This link turns on a robot arm's upright pan axis and carries the shoulder servo. Datum: pan axis at table level, x forward, y left.
- Pan servo: driven horn facing up at z 65.6, idler disc facing down at z 28.4. Each is 19.95 across with four M3 threads on a 14 mm circle. The driven horn's centre screw has a head 5.7 mm across, which stands 1.65 mm above the horn. The idler can be pushed 0.4 mm inward, and the link slides on from the front.
- Shoulder servo: shaft level along y at x 30.6, z 119. The case hangs down to z 83.9, 24.7 mm along x, with mounting faces at y ±16, past which a ridge stands 1.2 mm on the right and 1.8 mm on the left. Screw holes at x 30.6 ±10.25: z 90 on the right, z 86.25 on the left.
- A separate collar closes round the servo's lower end between z 75 and 102. Its opening is 31.9 × 39.3 mm, centred at x 31.2.
- The base's foot ends at z 17. Its housing round the pan servo starts at z 40 and reaches 13 mm ahead of the axis and 15.5 mm to each side of it, widening to 20 mm to each side at 34 mm behind it. The pan servo's wires leave its underside, 13.8 mm behind the axis and 5.3 mm to either side. The link swings 114.6° each way.
- Load: 1.9 N·m of tilting, 2.9 N·m at stall.
- 1000 a year, revised yearly, used indoors.

The two discs face away from each other, so the link is a C that spans both. The tilting moment becomes a couple of 1.9 N·m / 37.2 mm, about 50 N, instead of bending one shaft.

It is printed in PLA on its side, so the strands run round the C and its arms don't pull apart between layers. A mould would not outlast the yearly revision.

The spine is 39 mm wide and 13.5 thick at its edges; a wedge inside the C makes its middle 27.5 thick. The underside is at z 21.5, 4.5 mm above the foot. The lower arm has a waist, which lets it pass the pan servo's wires at both ends of its swing.

The seats are 37.2 mm apart and slide over 36.8 with the idler pushed in. Ramps lead them on.

On top, a front wall and two cheeks about 3.5 mm thick form the shoulder servo's seat. Grooves for the case's ridges thin the cheeks to 2 mm on the right and 1.4 mm on the left. Its rear stays open for the collar to close. Diamond vents go through the front wall to the servo's case. The lower row lies partly in front of the seat's floor, so only the top third of each of its holes opens to the case.

CAD program (CadQuery, mm):

```python
"""Shoulder."""

import math
import cadquery as cq

PAN_Z = 46.4  # middle of servo 1
SHOULDER_X, SHOULDER_Z = 30.6, 119
SERVO_NOSE = 10.1
SERVO_TAIL = 35.1
SERVO_W = 24.7
SERVO_CORE = 14.5
SERVO_DECK = 16
TOP_RIDGE = (10.4, 33, 14, 17.2)  # from, to, width, height
REAR_RIDGE = (16.5, 30, 18.3, 17.8)
MOUNT_PITCH = 20.5
MOUNT_TOP = 29
MOUNT_REAR = 32.75
HORN_PCD = 14
HORN_FACE = 19.2
HORN_PLATE = 2.5
IDLER_PLATE = 2.1
IDLER_H = 3.1
FORK_PLAY = 0.4
IDLER_FACE = SERVO_CORE + IDLER_H + FORK_PLAY
M3_POCKET = 4.8
M3_LENGTH = 6
M3_CLOSE, M3_CLEAR = 3.2, 3.4  # on the driven horn, for little backlash; on the idler, so that its screws find their threads
HORN_SEAT, IDLER_SEAT = HORN_FACE - HORN_PLATE + M3_LENGTH, IDLER_FACE - IDLER_PLATE + M3_LENGTH  # heads lie here, so that the tips end flush with the horns
SMALL_CLEAR = 2.2
SMALL_LENGTH = 8
SMALL_SEAT = 19.5  # a servo screw's head, from the servo's middle: 4.5 of thread in the case
CHEEK_HALF = 19.5  # over the cheeks on which the collar sits
LONG_LENGTH = 10  # these screws draw collar, cheeks and servo together
LONG_SEAT = SMALL_SEAT + LONG_LENGTH - SMALL_LENGTH
FIT = 0.15  # a side, where the servo slides in
DECK_PLAY = 0.2  # behind a servo, whose horn side is screwed down first
LEAD_IN = 0.5
SEAT_D, SEAT_DEPTH, SEAT_RIM, SEAT_LIP = 20.3, 0.8, 23, 17  # open recess with a lip that centres a horn
SEAT_RAMP = 0.75  # lead-in round a seat's leading half
WAY_W, WAY_DEPTH = 6.1, 1.9
HEAD_WAY = [(0, WAY_W / 2), (0.6, WAY_W / 2), (WAY_DEPTH, WAY_W / 4)]  # depth, half width
FUNNEL, FUNNEL_DEPTH = [(-12, 5.2), (-7.5, 3)], 1.4  # leads the head of the driven horn's centre screw into its way
DRIVER_HOLE = 3.2
FORK_GAP = 20.3  # from the middle to a fork's inner face
SOFT = 1  # radius of small edges
THROUGH = 120
C_BOTTOM, C_LOW, C_HIGH, C_STEP, C_TOP, C_FRONT, C_HALF, C_END = 21.5, 27.6, 66.6, 70, 75, 48.5, CHEEK_HALF, 12
C_PLAN = [(-C_END, C_END, C_END - 0.1), (23, C_END, 10), (35, C_HALF, 2), (C_FRONT, C_HALF, 4)]
C_SIDE = [(-C_END, C_BOTTOM), (35, C_BOTTOM), (C_FRONT, 32), (C_FRONT, C_TOP), (1.5, C_TOP), (-0.5, C_STEP), (-C_END, C_STEP)]
C_THROAT = [(-20, C_LOW), (14, C_LOW, 10), (35, 35, 3), (35, 62, 3), (28, C_HIGH), (-20, C_HIGH)]
C_WAIST = [(2, 12.6), (13.5, 7.6, 6), (26, 14), (26, 21), (2, 21)]  # lets the lower arm pass the pan servo's wires at both ends of its swing
C_WEB = [(21, 3, 1), (35, C_HALF - 0.5), (40, C_HALF - 0.5)]
C_GUSSET, C_GUSSET_W = [(14.5, C_LOW - 1), (24, C_LOW - 1), (24, 38), (21, 38)], 9
CUP_X, CUP_L, CUP_R = 31.2, 31.6, 3  # front wall and two cheeks of servo 2's seat, which the collar closes at the rear
COLLAR_L = 38
COLLAR_EDGE = 1.5
COLLAR_TOP = 102
VENT, VENT_ALONG, VENT_ACROSS = 5.4, 10.5, 8.2  # diamond holes of collar and front wall, 2 x 4


def top(z):
    return cq.Workplane("XY", origin=(0, 0, z))


def side(y):
    """Workplane in x and z at y; it extrudes toward -y."""
    return cq.Workplane("XZ", origin=(0, y, 0))


def both(half):
    """A symmetric outline from its half."""
    return [*half, *[(u, -v, *r) for u, v, *r in reversed(half)]]


def span(u, v):
    return [(u[0], v[0]), (u[1], v[0]), (u[1], v[1]), (u[0], v[1])]


def outline(corners):
    """A sketch through the corners, rounded where they have a radius."""
    points = [c[:2] for c in corners]
    sketch = cq.Sketch().polygon(points + points[:1])
    for u, v, *radius in corners:
        if radius:
            sketch = sketch.vertices(cq.selectors.NearestToPointSelector((u, v, 0))).fillet(radius[0]).reset()
    return sketch


def face_of(servo, height):
    """The workplane at a height on a servo or horn, looking outward, x kept."""
    return cq.Workplane(cq.Plane(servo.origin + servo.zDir * height, servo.xDir, servo.zDir * math.copysign(1, height)))


SERVO_1 = cq.Plane((0, 0, PAN_Z), (1, 0, 0), (0, 0, 1))
SERVO_2 = cq.Plane((SHOULDER_X, 0, SHOULDER_Z), (0, 0, 1), (0, -1, 0))


def cut_servo_pocket(body, servo, mouth):
    """The servo's room with grooves for its ridges, open along the way it slides in; a lead-in lies mouth behind the shaft."""
    half = SERVO_W / 2 + FIT
    room = outline(span((-SERVO_TAIL - FIT, SERVO_NOSE), (-half, half)))
    body = body.cut(face_of(servo, SERVO_DECK).placeSketch(room).extrude(-2 * SERVO_DECK - DECK_PLAY))
    for (_, tail, width, height), way in ((TOP_RIDGE, 1), (REAR_RIDGE, -1)):
        groove = outline(span((-tail - 2 * FIT, SERVO_NOSE), (-width / 2 - FIT, width / 2 + FIT)))
        body = body.cut(cq.Workplane(servo).placeSketch(groove).extrude(way * (height + 2 * FIT)))
    entry = cq.Plane(servo.origin - servo.xDir * mouth, servo.yDir, servo.xDir * -1)
    flared = cq.Workplane(entry).rect(2 * (half + LEAD_IN), 2 * (SERVO_DECK + LEAD_IN)).extrude(2 * LEAD_IN, taper=45)
    return body.cut(flared)


def cut_servo_screws(body, servo, seat):
    """Clearance holes for the small screws in the servo's tail."""
    for way, mount in ((1, MOUNT_TOP), (-1, MOUNT_REAR)):
        places = [(-mount, -MOUNT_PITCH / 2), (-mount, MOUNT_PITCH / 2)]
        body = body.cut(face_of(servo, way * SERVO_DECK).pushPoints(places).circle(SMALL_CLEAR / 2).extrude(seat - SERVO_DECK))
    return body


def add_horn_bosses(body, horns):
    """Bosses from a fork's inner faces to the horn and the idler, each with a lip on the link's side."""
    for height in (HORN_FACE, -IDLER_FACE):
        start = height - math.copysign(SEAT_DEPTH, height)
        length = SEAT_DEPTH + FORK_GAP - abs(height) + FIT
        lip = face_of(horns, start).center(SEAT_RIM / 4, 0).rect(SEAT_RIM / 2, SEAT_LIP).extrude(length)
        boss = (
            face_of(horns, start).circle(SEAT_RIM / 2).extrude(length)
            .intersect(lip)
            .union(face_of(horns, start).circle(SEAT_D / 2 - FIT).extrude(length))
        )
        body = body.union(boss)
    return body


def cut_horn_seats(body, horns):
    """A fork's recesses, open toward its end so that it slides over the horns, with their lead-ins and screw holes."""
    rim = SEAT_D / 2
    pitch = HORN_PCD / math.sqrt(2)
    for height, heads, hole in ((HORN_FACE, HORN_SEAT, M3_CLOSE), (-IDLER_FACE, -IDLER_SEAT, M3_CLEAR)):
        seat = [(-SEAT_RIM, SEAT_D / 2), (SEAT_D / 2, SEAT_D / 2, SEAT_D / 2 - 0.01)]
        body = body.cut(face_of(horns, height).placeSketch(outline(both(seat))).extrude(-SEAT_DEPTH))
        face = face_of(horns, height).plane
        ramp = [(rim - SEAT_RAMP - FIT, -FIT), (rim, -FIT), (rim, SEAT_RAMP)]
        body = body.cut(
            cq.Workplane(cq.Plane(face.origin, face.yDir, face.xDir))
            .polyline(ramp).close()
            .revolve(180, (0, 0, 0), (0, 1, 0))
        )
        body = body.cut(face_of(horns, height).rarray(pitch, pitch, 2, 2).circle(hole / 2).extrude(M3_LENGTH))
        body = body.cut(face_of(horns, heads).rarray(pitch, pitch, 2, 2).circle(M3_POCKET / 2).extrude(THROUGH / 6))
    face = face_of(horns, HORN_FACE).plane
    way = cq.Workplane(cq.Plane(face.origin + face.xDir * (WAY_W / 2), face.zDir, face.xDir))
    body = body.cut(way.placeSketch(outline(both(HEAD_WAY))).extrude(-SEAT_RIM))
    body = body.cut(face_of(horns, HORN_FACE).placeSketch(outline(both(FUNNEL))).extrude(FUNNEL_DEPTH))
    return body.cut(face_of(horns, HORN_FACE).circle(DRIVER_HOLE / 2).extrude(THROUGH / 6))


waist = top(C_BOTTOM).placeSketch(outline(C_WAIST)).extrude(PAN_Z - C_BOTTOM)
cup = (
    top(C_TOP).center(CUP_X, 0)
    .rect(CUP_L, 2 * CHEEK_HALF)
    .extrude(COLLAR_TOP - C_TOP)
    .edges("|Z").fillet(CUP_R)
    .faces(">Z").edges().chamfer(LEAD_IN)
)

shoulder = (
    top(C_BOTTOM).placeSketch(outline(both(C_PLAN))).extrude(C_TOP - C_BOTTOM)
    .cut(waist)
    .cut(waist.mirror("XZ"))
    .faces("<Z").edges().fillet(COLLAR_EDGE)
    .intersect(side(C_HALF).placeSketch(outline(C_SIDE)).extrude(2 * C_HALF))
    .edges(cq.selectors.BoxSelector((-C_END - 1, -C_HALF, C_STEP - 0.01), (-SOFT, C_HALF, C_STEP + 0.01)))
    .fillet(SOFT)
    .cut(side(C_HALF).placeSketch(outline(C_THROAT)).extrude(2 * C_HALF))
    .union(top(C_LOW).placeSketch(outline(both(C_WEB))).extrude(C_HIGH - C_LOW))
    .union(side(C_GUSSET_W / 2).placeSketch(outline(C_GUSSET)).extrude(C_GUSSET_W))
    .union(cup)
)
shoulder = cut_servo_pocket(shoulder, SERVO_2, SHOULDER_Z - COLLAR_TOP)
rear = span((0, SHOULDER_X - SERVO_W / 2 + 2 * FIT), (-SERVO_DECK, SERVO_DECK + DECK_PLAY))
shoulder = shoulder.cut(top(C_TOP).placeSketch(outline(rear)).extrude(COLLAR_TOP - C_TOP))

# In line through the collar and the seat's front wall, to the servo's case.
vents = (
    cq.Workplane("YZ", origin=(SHOULDER_X + SERVO_W / 2 + FIT, 0, (C_TOP + COLLAR_TOP) / 2))
    .rarray(VENT_ACROSS, VENT_ALONG, 4, 2)
    .polygon(4, VENT)
    .extrude(COLLAR_L)
)
shoulder = shoulder.cut(vents)
shoulder = cut_servo_screws(shoulder, SERVO_2, LONG_SEAT)
shoulder = add_horn_bosses(shoulder, SERVO_1)
shoulder = cut_horn_seats(shoulder, SERVO_1)

result = shoulder
```
